Between elbow and forearm sits a carrier for the roll axis. Datum: the elbow axis, x forward, z up.

The elbow housing ends at x 56, 105.8 mm wide and from z −42 to 89.5. It has a register 99 mm wide, from z −38.5 to 86, with 31.5 mm corners and 3.5 mm deep, and M5 threads at y ±43.5, z −32.5 and 80.

A hollow reducer is centred at z 40, with its face at x 64. It has a 62 mm register, sixteen M3 on a 54 mm circle and a 3 mm pin on the same circle, at y 27, midway between two screws. A 36 mm pulley is already on its rear shaft when this piece goes on. The forearm turns at x 67, 91 mm across, and has a 3 mm notch at the top of its rim that marks zero.

The reducer's motor and a cable post hang from the rear on M4 screws: at y 35, z −3.5 and 7.5; y −5, z −30; and y 36, z 33. Bending peaks at 137 N m. We need 800 a year.

This is a flat piece with accurate seats on both faces, so it is milled from 6061 plate in two set-ups. A casting would need nearly every face machined anyway.

The plate runs from x 56 to 66, which leaves 1 mm to the turning forearm. A step 3 mm deep fits the elbow's register with 0.03 mm of play on each side. It places the plate, and catches it if it ever slips; until then the side loads pass by friction between the faces that the bolts clamp. Over about 120 mm, 137 N m puts some 0.6 kN on each of two M5.

Their heads end flush in 9.5 mm counterbores, 5.2 deep, with 4.8 mm of metal under them.

The reducer lies in a 2 mm recess that centres it. Behind it the opening is 42 mm, so the 36 mm pulley passes through. The M4 holes at the rear are blind, 7.2 mm of thread, so no dust gets in through them.

The part in build123d (millimetres):

```python
"""Bulkhead."""

import math
from collections import namedtuple
from build123d import *

ELBOW_RISE = 40
DRAFT = math.tan(math.radians(1.5))
LEAD_IN = 0.5
EDGE_BREAK = 0.4  # on the cut edges that a hand meets
PIN_PLAY = 0.2  # of a pin that only clocks what a pilot centres
PITCH = {2: 0.4, 2.5: 0.45, 3: 0.5, 4: 0.7, 5: 0.8, 6: 1, 8: 1, 10: 1.5, 12: 1}  # M8 and M12 are fine threads, for fittings
CLEAR = {2: 2.4, 2.5: 2.9, 3: 3.4, 4: 4.5, 5: 5.5, 6: 6.6, 10: 11, 12: 13.5}


def polar(r, angle, at=(0, 0)):
    return at[0] + r * math.cos(math.radians(angle)), at[1] + r * math.sin(math.radians(angle))


def ring(d, count, first=0, at=(0, 0)):
    return [polar(d / 2, first + 360 * k / count, at) for k in range(count)]


def rect(x0, x1, y0, y1, r):
    """A rounded rectangle as an outline: the circles (x, y, r) that it is laid round."""
    return [(x0 + r, y0 + r, r), (x1 - r, y0 + r, r), (x1 - r, y1 - r, r), (x0 + r, y1 - r, r)]


Hat = namedtuple("Hat", "d outer_pcd inner_d inner_pcd screw pitch_r flange seat length lid_d shaft bore stub pin")
HAT_17 = Hat(80, 74, 62, 54, 3, 21.6, 9, 22, 32.5, 58, 25, 19, 30, 3)
HAT_INNER_SCREWS = 16
MARK, MARK_DEPTH = 3, 1.5  # Two notches face each other across each seam; with the axis at zero, a gauge blade enters both.


def inner_bolts(unit, at=(0, 0)):
    return ring(unit.inner_pcd, HAT_INNER_SCREWS, 180 / HAT_INNER_SCREWS, at)


ELBOW_FRONT = 56
ELBOW_CORNER = 16
ELBOW_FRONT_SCREWS = [(y, z) for y in (-43.5, 43.5) for z in (-32.5, 80)]
BULKHEAD = rect(-52.8, 52.8, -42, 89.5, ELBOW_CORNER)
REGISTER, REGISTER_DEPTH = rect(-49.5, 49.5, -38.5, 86, 31.5), 3
BULKHEAD_FRONT = 66
BULKHEAD_REAR = ELBOW_FRONT - REGISTER_DEPTH
J4_FACE = BULKHEAD_FRONT - 2
SPACER_4_AT = (-5, -30)
BLOCK_4_AT = (35, 2)
BLOCK_4_BOLTS = (-5.5, 5.5)
ELBOW_TIE_AT = (36, 33)
MARK_4 = 43.5
TOP = Plane.XY
FRONT, REAR = Plane.YZ, Plane((0, 0, 0), (0, -1, 0), (-1, 0, 0))


def spans(circles, inset=0):
    """The straight runs of an outline that is laid anticlockwise round circles (x, y, r); r below 0 is a hollow bend."""
    runs = []
    for (ax, ay, ar), (bx, by, br) in zip(circles, circles[1:] + circles[:1]):
        way = math.degrees(math.atan2(by - ay, bx - ax) - math.acos((ar - br) / math.hypot(bx - ax, by - ay)))
        runs.append((polar(ar - inset, way, (ax, ay)), polar(br - inset, way, (bx, by)), way))
    return runs


def outline(circles, inset=0):
    """That outline as a face."""
    if len(circles) == 1:
        return Face(Wire.make_circle(circles[0][2] - inset, Plane((*circles[0][:2], 0))))
    runs, edges = spans(circles, inset), []
    for (start, end, way), (after, _, next_way), (x, y, r) in zip(runs, runs[1:] + runs[:1], circles[1:] + circles[:1]):
        turn = (next_way - way) % 360 if r > 0 else -((way - next_way) % 360)
        edges += [Edge.make_line(start, end), Edge.make_three_point_arc(end, polar(r - inset, way + turn / 2, (x, y)), after)]
    return Face(Wire(edges))


def prism(circles, low, high, plane=TOP, inset=0):
    return Solid.extrude(plane.offset(low) * outline(circles, inset), plane.z_dir * (high - low))


def drafted(circles, start, end, plane=TOP, slope=DRAFT, inset=0):
    """A prism that narrows from start to end."""
    return Solid.make_loft([plane.offset(z) * outline(circles, inset + slope * abs(z - start)).outer_wire() for z in (start, end)], ruled=True)


def spun(profile, plane=TOP, at=(0, 0)):
    """A profile of points (r, z), turned about the plane's normal; a third number rounds that corner."""
    face = Face(Wire.make_polygon([(r, 0, z) for r, z, *_ in profile]))
    for r, z, bend in (p for p in profile if len(p) == 3):
        face = face.fillet_2d(bend, face.vertices().sort_by_distance((r, 0, z))[:1])
    return plane.location * Pos(*at) * Solid.revolve(face, 360, Axis.Z)


def rod(d, low, high, plane=TOP, at=(0, 0)):
    return plane.location * Pos(*at, low) * Solid.make_cylinder(d / 2, high - low)


Facing = namedtuple("Facing", "name level")
Bore = namedtuple("Bore", "name points d top floor cored fit", defaults=(0, False))
Spigot = namedtuple("Spigot", "name d top floor out_to fit", defaults=(False,))
Pocket = namedtuple("Pocket", "name outline top floor rim_only", defaults=(False,))
Drilled = namedtuple("Drilled", "name points d top floor")
Reamed = namedtuple("Reamed", "name points d top floor")
Sunk = namedtuple("Sunk", "name points screw top floor")
Tapped = namedtuple("Tapped", "name points screw top floor through", defaults=(False,))
BackFace = namedtuple("BackFace", "name points d level cutter")
Notch = namedtuple("Notch", "name start end top floor")
Arc = namedtuple("Arc", "name centre r angles width top floor")
Broken = namedtuple("Broken", "name outline top inset tip ahead_of", defaults=(0, 1.5, None))
Mouths = namedtuple("Mouths", "name points d top")
BACK_FACE_WIDTH, SUNK_HEAD, DRILL_POINT, ABOVE = 6, 2.24, 0.3, 3


def zero_mark(inner, outer, angle, face, at=(0, 0)):
    return Notch("zero mark", polar(inner, angle, at), polar(outer, angle, at), face, face - MARK_DEPTH)


def pin_hole(points, unit, face, name="reducer pin"):
    """For the pin that clocks a reducer; the pin stands out by its own diameter."""
    return Drilled(name, points, unit.pin + PIN_PLAY, face, face - unit.pin - 0.5)


def pilot_depth(screw):
    """How far the tap drill goes on below a blind thread."""
    return math.ceil(4 * PITCH[screw]) / 2 + 0.5


def removed(cut, plane):
    """The solids that a machined feature takes away."""
    if isinstance(cut, Facing):
        return [prism(rect(-600, 600, -600, 600, 1), cut.level, cut.level + 40, plane)]
    if isinstance(cut, Pocket):
        return [prism(cut.outline, cut.floor, cut.top + ABOVE, plane)]
    if isinstance(cut, BackFace):
        return [rod(cut.d, cut.level - BACK_FACE_WIDTH, cut.level, plane, p) for p in cut.points]
    if isinstance(cut, Broken):
        low, inset = cut.top - cut.tip, cut.inset + EDGE_BREAK - cut.tip
        wedge = prism(cut.outline, low, cut.top + 0.1, plane, inset - 0.1).cut(drafted(cut.outline, low - 0.05, cut.top + 0.2, plane, 1, inset - 0.05))
        return (wedge if cut.ahead_of is None else wedge.cut(prism(rect(-600, cut.ahead_of, -600, 600, 1), low - 1, cut.top + 1, plane))).solids()
    top = cut.top + ABOVE
    if isinstance(cut, Mouths):
        r = cut.d / 2 + EDGE_BREAK
        return [spun([(0, top), (r, top), (r, cut.top), (r - 1, cut.top - 1), (0, cut.top - 1)], plane, p) for p in cut.points]
    if isinstance(cut, Notch):
        return [prism([(*p, MARK / 2) for p in (cut.start, cut.end)], cut.floor, top, plane)]
    if isinstance(cut, Arc):
        (first, last), half = cut.angles, cut.width / 2

        def side(r):
            return Edge.make_three_point_arc(*(polar(r, a, cut.centre) for a in (first, (first + last) / 2, last)))

        def end(a, way):
            return Edge.make_three_point_arc(*(polar(half, a + way * turn, polar(cut.r, a, cut.centre)) for turn in (0, 90, 180)))

        groove = Face(Wire([side(cut.r + half), end(last, 1), side(cut.r - half), end(first, -1)]))
        return [Solid.extrude(plane.offset(cut.floor) * groove, plane.z_dir * (top - cut.floor))]
    if isinstance(cut, Spigot):
        r = cut.d / 2
        tip = [(r - LEAD_IN, top), (r - LEAD_IN, cut.top), (r, cut.top - LEAD_IN)] if cut.fit else [(r, top)]
        return [spun([*tip, (r, cut.floor), (cut.out_to / 2, cut.floor), (cut.out_to / 2, top)], plane)]
    if isinstance(cut, Tapped):
        r, core, end = cut.screw / 2, (cut.screw - PITCH[cut.screw]) / 2, cut.floor - pilot_depth(cut.screw)
        side = [(r, top), (r, cut.floor)] + ([] if cut.through else [(core, cut.floor), (core, end)])
    elif isinstance(cut, Sunk):
        r, head = CLEAR[cut.screw] / 2, SUNK_HEAD * cut.screw / 2
        side = [(head, top), (head, cut.top), (r, cut.top - head + r), (r, cut.floor)]
    elif isinstance(cut, Reamed) or isinstance(cut, Bore) and cut.fit:
        r = cut.d / 2
        side = [(r + LEAD_IN, top), (r + LEAD_IN, cut.top), (r, cut.top - LEAD_IN), (r, cut.floor)]
        if isinstance(cut, Reamed):
            side += [(r - 0.1, cut.floor), (r - 0.1, cut.floor - 1)]
    else:
        side = [(cut.d / 2, top), (cut.d / 2, cut.floor)]
    tip = side[-1][1] - (DRILL_POINT * cut.d if isinstance(cut, Drilled) else 0)
    return [spun([(0, top), *side, (0, tip)], plane, p) for p in cut.points]


def machine(sides):
    """Cuts the features of each side from the part that is being built."""
    for plane, cuts in sides.values():
        for cut in cuts:
            add(removed(cut, plane), mode=Mode.SUBTRACT, clean=False)


J4_AT, BULKHEAD_BOLT_SEAT = [(0, ELBOW_RISE)], BULKHEAD_FRONT - 5.2
BULKHEAD_CUTS = {
    "front": (FRONT, [
        Bore("seat of reducer 4", J4_AT, HAT_17.inner_d, BULKHEAD_FRONT, J4_FACE, 0, True),
        Bore("opening", J4_AT, 42, J4_FACE, BULKHEAD_REAR - 1),
        Drilled("reducer screws", inner_bolts(HAT_17, J4_AT[0]), CLEAR[3], J4_FACE, BULKHEAD_REAR - 1),
        pin_hole([(HAT_17.inner_pcd / 2, ELBOW_RISE)], HAT_17, J4_FACE),
        zero_mark(MARK_4, MARK_4 + 9, 90, BULKHEAD_FRONT, J4_AT[0]),
        Bore("bolt seats", ELBOW_FRONT_SCREWS, 9.5, BULKHEAD_FRONT, BULKHEAD_BOLT_SEAT),
        Drilled("bolt holes", ELBOW_FRONT_SCREWS, CLEAR[5], BULKHEAD_BOLT_SEAT, ELBOW_FRONT - 1)]),
    "rear": (REAR, [
        Tapped("motor block, spacer and tie post", [(-y, z) for y, z in (*(polar(z, 90, BLOCK_4_AT) for z in BLOCK_4_BOLTS), SPACER_4_AT, ELBOW_TIE_AT)], 4, -BULKHEAD_REAR, -BULKHEAD_REAR - 7.2)]),
}
REGISTER_PLAY = 0.03

with BuildPart() as part:
    add(prism(BULKHEAD, ELBOW_FRONT, BULKHEAD_FRONT, FRONT))
    chamfer(part.edges().group_by(Axis.X)[-1], 1.5)
    add(prism(REGISTER, BULKHEAD_REAR, ELBOW_FRONT, FRONT, REGISTER_PLAY))
    chamfer(part.edges().group_by(Axis.X)[0], LEAD_IN)
    machine(BULKHEAD_CUTS)

result = part.part
```
